Inside a small quadcopter the battery slides in from the tail, and the main circuit board lies above it. We need the piece between them, which carries the board.

Datum: centre line, front boss row, boss tops; y aft, z up. Four bosses of the lower shell stand at x ±18.9, y 0 and 36, with pilot holes for 1.7 mm screws. Two 1 mm walls of that shell, which guide the battery, also end at z 0. They stand 17 to 18 mm from the centre line, run straight from y 36 to 55 and then flare outward. The battery's top passes at z −0.5 and is 33 mm wide. The board is 33 x 79 x 1 mm, from y −14 to 65, with its underside at z 4.0. Its 1.6 mm holes are at x ±13.5, y 3.4 and 61.4, for screws of 1.4 x 5 mm. The shell's walls are 21.4 mm from the centre line at the front bosses and 21.1 mm at the rear ones. Motor leads rise 18.4 mm from it, at y 49 to 53.

Plugs are pushed onto the board by hand. Every gram counts in flight. Volume: 100,000 a year.

The board needs four firm points, and the battery below must never touch a screw. A flat ABS moulding, 1.2 mm thick and 35.4 x 68 mm, does this. It stays inside the rising leads, and only four ears reach out to the bosses.

The board stands on four 3.2 mm posts. From the plate's underside to the board is 4.0 mm, and a 5 mm screw through a 1 mm board uses exactly that. Its tip ends flush with the underside, 0.5 mm above the battery.

Six windows of 9.6 x 19 mm take out weight and leave webs of 2 and 2.5 mm. A thin plate with windows would sag when a plug is pushed in, so a rib along each long edge stands 1.2 mm above it. The rear posts stand 25.4 mm behind the rear bosses. There the plate's edges rest on the battery's guide walls, up to 6.4 mm from the posts, and these walls take the push. Ribs and posts are all on the upper side, so the underside stays flat over the battery and the mould needs no slides.

The model, in FreeCAD:

```python
"""Deck. The brief's datum lies at y -10, z 37.5 in this program."""

import math
import FreeCAD as App
import Part
from FreeCAD import Vector

RIB_DRAFT = 0.75
RIB = 1.0
SMALL_SCREW = (1.4, 5)
PILOT = 0.8  # of the screw's diameter
SMALL_BOSS = 3.2
SHELL_CLEAR = 1.9
DECK_HALF, DECK_Y, DECK_Z = 17.7, (-14, 54), (37.5, 38.7)
DECK_X, DECK_SCREWS_Y = 18.9, (-10, 26)
MAIN_Y = 15.4
MAIN_Z = 41.5
MAIN_HOLES = [(x, y) for x in (-13.5, 13.5) for y in (-22, 36)]  # from the board's middle
SIDES = (1, -1)


def tan(angle):
    return math.tan(math.radians(angle))


def post(x, y, root, tip, d, draft=RIB_DRAFT):
    """A boss along z, d across at its tip and wider toward its root."""
    length = tip - root
    return Part.makeCone(d / 2 + length * tan(draft), d / 2, length, Vector(x, y, root))


def oblong(x, y, length, width, z):
    """A closed rectangular wire, centred on x, y."""
    corners = [Vector(x + i * length / 2, y + j * width / 2, z) for i, j in ((1, -1), (1, 1), (-1, 1), (-1, -1))]
    return Part.makePolygon(corners + corners[:1])


def slab(x, y, length, width, root, tip, draft=RIB_DRAFT):
    """A rib along z, length by width at its tip and wider toward its root."""
    grow = 2 * (tip - root) * tan(draft)
    return Part.makeLoft([oblong(x, y, length + grow, width + grow, root), oblong(x, y, length, width, tip)], True, True)


def rounded_box(x, y, length, width, r):
    """A box through the deck's thickness with rounded upright edges, centred on x, y."""
    box = Part.makeBox(length, width, thickness, Vector(x - length / 2, y - width / 2, DECK_Z[0]))
    upright = [e for e in box.Edges if e.BoundBox.ZLength > thickness / 2]
    return box.makeFillet(r, upright)


def slot(y, half, width):
    """A round-ended bar through the deck's thickness, half from its middle to each end's centre."""
    r, z = width / 2, DECK_Z[0]
    a, b = Vector(-half, y - r, z), Vector(half, y - r, z)
    c, d = Vector(half, y + r, z), Vector(-half, y + r, z)
    wire = Part.Wire([
        Part.LineSegment(a, b).toShape(),
        Part.Arc(b, Vector(half + r, y, z), c).toShape(),
        Part.LineSegment(c, d).toShape(),
        Part.Arc(d, Vector(-half - r, y, z), a).toShape(),
    ])
    return Part.Face(wire).extrude(Vector(0, 0, thickness))


middle, length = sum(DECK_Y) / 2, DECK_Y[1] - DECK_Y[0]
thickness = DECK_Z[1] - DECK_Z[0]

deck = rounded_box(0, middle, 2 * DECK_HALF, length, 2)
deck = deck.multiFuse([slot(y, DECK_X, SHELL_CLEAR + 2 * RIB + 0.1) for y in DECK_SCREWS_Y]).removeSplitter()

holes = [Part.makeCylinder(SHELL_CLEAR / 2, thickness + 2, Vector(s * DECK_X, y, DECK_Z[0] - 1)) for s in SIDES for y in DECK_SCREWS_Y]
windows = [rounded_box(s * 11.6 / 2, middle + k * 21.5, 9.6, 19, 2) for s in SIDES for k in (-1, 0, 1)]
deck = deck.cut(holes + windows)

ribs = [slab(s * (DECK_HALF - 1.2), middle, RIB, length - 4, DECK_Z[0] + 0.5, DECK_Z[1] + 1.2) for s in SIDES]
bosses = [post(x, MAIN_Y + y, DECK_Z[0] + 0.5, MAIN_Z, SMALL_BOSS) for x, y in MAIN_HOLES]
deck = deck.multiFuse(ribs + bosses).removeSplitter()

pilots = [Part.makeCylinder(PILOT * SMALL_SCREW[0] / 2, MAIN_Z - DECK_Z[0] + 2, Vector(x, MAIN_Y + y, DECK_Z[0] - 1)) for x, y in MAIN_HOLES]
deck = deck.cut(pilots)

result = deck
Part.show(result)
```
